- Middle case of an 80 mm robot joint drive. It holds the motor's stator and the rotor's front bearing.
- Datum: drive's mounting face; distances backward along the axis.
- Gear unit: rear face at 18, with a recess 70 mm wide and 1.5 deep. In its floor lies a 65 × 1 mm O-ring that seals on this part. It has three M3 threads on a 74.5 mm circle.
- Bearing: 26 mm outside, 5 wide, at 17.5 to 22.5.
- Stator: 69.96 mm across, 25 to 35. Its windings stand out 5 mm at each end, from 52.6 to 66 mm across.
- Rear shield: meets it at 41 with a 69.96 mm spigot, 3 long. Long screws clamp shield and case to the gear unit.
- The drive passes 81 mm openings in the frame.
- Motor torque 1.4 N m; the motor's heat must get out.
- 350 a year.

Bearing, stator and gear must share one axis, so one turned piece holds all three seats. The rotor's air gap depends on it.

I use 6061-T6: it conducts the stator's heat outward, and 1.4 N m hardly loads it. It is anodised black.

The outside is 80 mm, 0.5 mm clear of the frame all round. The stator is bonded in a 70 mm bore against a 1 mm step. In front a 2.5 mm bulkhead closes the case, and its raised face centres the gear unit and presses on the O-ring.

The bearing would lengthen the drive if it stood before the windings. Its seat lies in a 30 mm hub that reaches back inside them, and the room round the hub is milled out, 1 mm clear of the windings. A 1 mm lip stops the bearing.

The three 3.2 mm screw holes run lengthwise in the 5 mm wall. They leave only 0.65 mm to the bore, so they need careful drilling.

The part in build123d (millimetres):

```python
"""Motor housing E. z = 0 is the drive's mounting face, and backward is -z."""

import math
from types import SimpleNamespace
from build123d import *

BEARINGS = {688: (8, 16, 5), 6800: (10, 19, 5), 6801: (12, 21, 5), 6802: (15, 24, 5), 6803: (17, 26, 5), 6804: (20, 32, 7), 6805: (25, 37, 7), 6004: (20, 42, 12)}
FIT = 0.04
RECESS = 1.5
TIES = 3
MEDIUM = SimpleNamespace(name="M", d=47, thick=1.6, hole=12, pcd=40.5, screw=2, room=4, gap=4.2, track=(30, 35.6), nonius=(29, 11.2, 1.28), cap=1.2, eye=14, plug=12, plug_at=16, lead=3.8, brake_watts=5)
SENSOR_GAP = 1.4
ENCODER = 1.2
RING_PLAY = 0.5
RING_HUB = 3
BRAKES = {"A": (27, 10, 0.06, 18), "B": (34, 10, 0.1, 32), "C": (46, 12, 0.35, 80), "D": (46, 14, 0.6, 100), "E": (46, 14, 0.8, 105), "F": (65, 15, 1.5, 230), "G": (65, 19, 2.5, 280), "H": (27, 10, 0.06, 18)}
CIRCLIPS = {8: (0.8, 7.6, 0.6, 3.2, 2.4, 1.5, 1.2), 10: (1, 9.6, 1.1, 3.3, 3, 1.8, 1.5), 12: (1, 11.5, 0.8, 3.3, 3.4, 1.8, 1.7), 15: (1, 14.3, 1.1, 3.6, 3.4, 2.2, 1.7),
            17: (1, 16.2, 1.2, 3.8, 3.4, 2.3, 1.7), 20: (1.2, 19, 1.5, 4, 4, 2.6, 2), 25: (1.2, 23.9, 1.7, 4.4, 4, 3, 2)}
GROOVE_PLAY = 0.1


def module_size(name, d, plate, gear, seat, output, reducer, motor, bearing, tube, bore, driver, rating, grams):
    m = SimpleNamespace(name=name, kit=name, d=d, ring=d, sunk=False, plate=plate, gear=gear, bearing=bearing, tube=tube, bore=bore, driver=driver, grams=grams)
    m.spigot, m.seat_pcd, m.seat_screw, m.seat_count = seat
    m.out, m.pilot, m.out_pcd, m.out_screw, m.out_count, m.dowel, m.pad = output
    m.frame, m.ratio = reducer
    m.stator, m.stack, m.winding, m.air_gap, m.rotor, m.torque = motor
    m.rated, m.peak, m.speed = rating
    m.shaft, m.race, m.width = BEARINGS[bearing]
    m.seat = m.race + 0.02  # both outer rings are bonded with retaining compound, the rear one on its shim
    m.rise = plate + m.seat_screw + 0.5  # the output face clears the seat's screw heads
    m.teeth = round(2.54 * m.frame, 1)  # pitch diameter
    m.lip = RECESS * (m.teeth > m.stator - 8)  # a gear that fills its case runs behind the bearing, and the seal gets a lip of its own
    m.mouth = RECESS - gear + m.lip + 0.5  # the flexspline's open end
    m.web = 2 if d < 90 else 2.5
    m.floor = -gear + RECESS - m.web - 0.5  # behind the housing's bulkhead
    m.stack_top = m.floor - 1 - (m.winding - m.stack) / 2
    m.back = m.floor - 2 - m.winding  # the housing's rear face
    m.brake, m.brake_length, m.hold, m.brake_grams = BRAKES[name]
    m.bed = m.back + (m.winding - m.stack) / 2 - m.brake_length  # the floor of the end shield; the brake's nose reaches in under the end windings
    m.shield = m.bed - m.web
    m.board = m.shield - driver.gap
    m.end = m.board - driver.thick - driver.room - driver.cap
    m.rings = m.board + SENSOR_GAP  # the face of the encoder rings
    m.shaft_end = m.rings + (RING_HUB + RING_PLAY if driver.nonius else ENCODER + 0.1)
    m.cam = round(m.mouth + 0.16 * m.teeth, 1)  # the wave generator's front face, where its circlip lies
    m.nose = m.cam + CIRCLIPS[m.shaft][0] + GROOVE_PLAY + CIRCLIPS[m.shaft][2]
    m.flats, m.collar = m.shaft - (0.8 if d < 55 else 1), m.shaft + 2
    return m


E = module_size("E", 80, 6, 18, (66, 74.5, 3, 6), (60, 22, 49, 4, 6, 4, 8), (20, 101), (70, 10, 20, 51, 40, 0.75), 6803, 13, 14, MEDIUM, (50, 102, 180), 420)
CUT = Mode.SUBTRACT


def frame(origin, z, x):
    return Plane(origin, x_dir=x, z_dir=z)


def circle_of(pcd, count):
    """A bolt circle that is symmetric about x; an odd count puts one hole on -x."""
    return [(pcd / 2 * math.cos(a), pcd / 2 * math.sin(a)) for a in (math.pi * (2 * k + 1) / count for k in range(count))]


def half_section(points):
    """The (radius, z) section of a turned piece."""
    with BuildSketch(Plane.XZ) as sketch:
        Polygon(*points, align=None)
    return sketch.sketch


def ring_section(inner, outer, z0, z1):
    return half_section([(inner / 2, z0), (outer / 2, z0), (outer / 2, z1), (inner / 2, z1)])


def drill(plane, spots, d, depth, mouth=0.0):
    """Holes into the piece from plane, against its normal; mouth is the diameter of a 90 degree countersink or lead-in."""
    line = [(0, 0), (mouth / 2, 0), (d / 2, (d - mouth) / 2)] if mouth else [(0, 0), (d / 2, 0)]
    tool = Solid.revolve(Face(Wire.make_polygon([(r, 0, z) for r, z in [*line, (d / 2, -depth), (0, -depth)]])), 360, Axis.Z)
    add([plane.location * Pos(u, v) * tool for u, v in spots], mode=CUT)


def flipped(plane, depth=0.0):
    """The same place seen from the other side, depth further along the normal."""
    return frame(plane.origin + plane.z_dir * depth, -plane.z_dir, plane.x_dir)


def tie_spots(m):
    return circle_of(m.seat_pcd, TIES)


def hub(m):
    """Outside of the hubs round the rotor's bearings."""
    return m.race + (2.4 if m.d < 55 else 4)


def front_seat(m):
    return RECESS - m.gear - 1


def housing_profile(m):
    """Turned with a solid bulkhead; the room for the end windings is milled round the hub."""
    r, bore, pilot, lip, top = m.d / 2, m.stator / 2, (m.stator - FIT) / 2, m.race / 2 - 1, RECESS - m.gear
    face, seat = front_seat(m) - m.width, m.seat / 2
    return [(lip, top), (pilot - 0.3, top), (pilot, top - 0.3), (pilot, -m.gear), (r - 0.3, -m.gear), (r, -m.gear - 0.3), (r, m.back + 0.3), (r - 0.3, m.back), (bore + 0.4, m.back), (bore, m.back + 0.4),
            (bore, m.stack_top), (bore - 1, m.stack_top), (bore - 1, face), (m.race / 2 + 0.3, face), (seat, face + 0.3), (seat, front_seat(m)), (lip, front_seat(m))]


m = E

with BuildPart() as housing:
    revolve(half_section(housing_profile(m)), Axis.Z)
    revolve(ring_section(hub(m), m.stator - 2, m.stack_top, m.floor), Axis.Z, mode=CUT)
    drill(flipped(Plane.XY, m.back), tie_spots(m), m.seat_screw + 0.2, -m.gear - m.back)

result = housing.part
```
